On a climbing robot, an actuator swings a tracked flipper through a pair of spur gears. This part is the larger gear, on the flipper's hollow shaft.

- Shaft: 40 mm in diameter, with two opposite keys 12 mm wide that stand about 2 mm proud.
- Along the shaft: a circlip on one side and a thrust washer on the other, 18 mm apart.
- Pinion: 21 teeth, module 2, 20 degrees, with its axis 63 mm away. The flipper turns at half its speed.
- Housing wall: 44.7 mm from the shaft's axis.
- Torque: up to 160 N m either way, where the actuator's brake slips.
- Slow swinging, up to 30 degrees/s, in grease.
- Needed: 80 a year.

Half speed from 21 teeth means 42, and module 2 then gives the 63 mm centres. The tips reach 44 mm, 0.7 mm inside the housing.

At 160 N m the tooth force is 160 / 0.042 = 3.8 kN. Over the full 18 mm width the root stress is 3,810 / (18 × 2 × 0.396) = 267 MPa. That calls for a heat-treated steel, so I use 42CrMo4, hobbed and hardened, with the bore ground afterwards to run true.

Two broached keyways, 12 mm wide and 2.2 mm deep, share the torque. Each key's side carries 4 kN on 2.1 × 18 mm, about 106 MPa.

Eight 10 mm holes on a 60 mm circle take out about 90 g. They leave 4.5 mm under the tooth roots, 5 mm to the bore and, at the thinnest, 2.8 mm to the keyways' corners. Even if that wall took a key's whole 4 kN, it would see only 4,000 / (2.8 × 18) = 79 MPa. Starting at 22.5 degrees sets the holes evenly to both sides of each keyway.

CAD program (build123d, mm):

```python
"""Swing gear. z runs along the shaft, outward from the robot's middle plane: the circlip lies at z = 91.8, the thrust washer at 109.8."""

import math
from functools import cache
from build123d import *

LEAD = 0.5  # lead-in chamfer
TUBE_D = 40
MODULE, BACKLASH = 2, 0.12
SWING_TEETH = 42
SWING_GEAR = (91.8, 109.8)


def polar(radius, angle):
    return radius * math.cos(math.radians(angle)), radius * math.sin(math.radians(angle))


def circle_of(diameter, count, start=0):
    return [polar(diameter / 2, start + 360 * k / count) for k in range(count)]


def half_section(*steps):
    """The half section of a round piece, through (diameter, z) or (diameter, z, chamfer)."""
    spots = [Vector(s[0] / 2, 0, s[1]) for s in steps]
    points = []
    for k, (step, spot) in enumerate(zip(steps, spots)):
        points += [spot + (spots[i % len(spots)] - spot).normalized() * step[2] for i in (k - 1, k + 1)] if len(step) > 2 else [spot]
    return Face(Wire.make_polygon(points))


def ring(outer, inner, z0, z1, edge=0):
    """The half section of a plain ring."""
    return half_section(*[(d, z, edge) if edge and d else (d, z) for d, z in ((inner, z0), (outer, z0), (outer, z1), (inner, z1))])


def drill(*steps):
    """What a stepped hole takes away, from z = 0 downward."""
    return Solid.revolve(half_section((0, steps[0][1]), *steps, *([(0, steps[-1][1])] if steps[-1][0] else [])), 360, Axis.Z)


def plain(diameter, depth):
    return drill((diameter, 0), (diameter, -depth))


def facing(point, way):
    """A place whose z points out of the work."""
    return Location(Plane(point, z_dir=way))


def on_circle(diameter, count, z, start=0, way=1):
    return [facing((x, y, z), (0, 0, way)) for x, y in circle_of(diameter, count, start)]


def gear_outline(teeth, module=MODULE, backlash=BACKLASH, angle=20, tip=None):
    """Involute teeth, the first on +x."""
    pitch, thick = module * teeth / 2, module * math.pi / 2 - backlash
    base, root, tip = pitch * math.cos(math.radians(angle)), pitch - 1.25 * module, tip or pitch + module
    involute = lambda r: math.tan(a := math.acos(min(base / r, 1))) - a
    half = lambda r: math.degrees(thick / (2 * pitch) + involute(pitch) - involute(r))
    low, edges = max(base, root), []
    for k in range(teeth):
        middle = 360 * k / teeth
        for way in (-1, 1):
            edges.append(Edge.make_three_point_arc(*[polar(r, middle + way * half(r)) for r in (low, (low + tip) / 2, tip)]))
            if root < low:
                edges.append(Edge.make_line(*[polar(r, middle + way * half(low)) for r in (root, low)]))
        edges.append(Edge.make_line(*[polar(tip, middle + way * half(tip)) for way in (-1, 1)]))
        edges.append(Edge.make_line(polar(root, middle + half(low)), polar(root, middle + 360 / teeth - half(low))))
    face = Face(Wire(edges))
    return face if face.normal_at().Z > 0 else -face


def gear_blank(teeth, span):
    return Solid.extrude(Pos(0, 0, span[0]) * gear_outline(teeth), (0, 0, span[1] - span[0]))


def keyway(bore, wide, span):
    reach = bore / 2 + KEYWAY[wide]
    return Pos(reach / 2, 0, sum(span) / 2) * Box(reach, wide, span[1] - span[0] + 4, mode=Mode.PRIVATE)


SWING_KEY = (12, 6, 18)
KEY_TURNS = (0, 180)  # the two keys lie opposite each other
KEYWAY = {5: 2.3, 6: 2.8, 12: 2.2}


@cache
def make_swing_gear():
    with BuildPart() as gear:
        add(gear_blank(SWING_TEETH, SWING_GEAR))
        revolve(ring(100, TUBE_D, *SWING_GEAR, LEAD), Axis.Z, mode=Mode.INTERSECT)
        add([Rot(0, 0, turn) * keyway(TUBE_D, SWING_KEY[0], SWING_GEAR) for turn in KEY_TURNS], mode=Mode.SUBTRACT)
        with Locations(on_circle(60, 8, SWING_GEAR[1], 22.5)):  # lightening
            add(plain(10, SWING_GEAR[1] - SWING_GEAR[0]), mode=Mode.SUBTRACT)
    return gear.part


result = make_swing_gear()
```
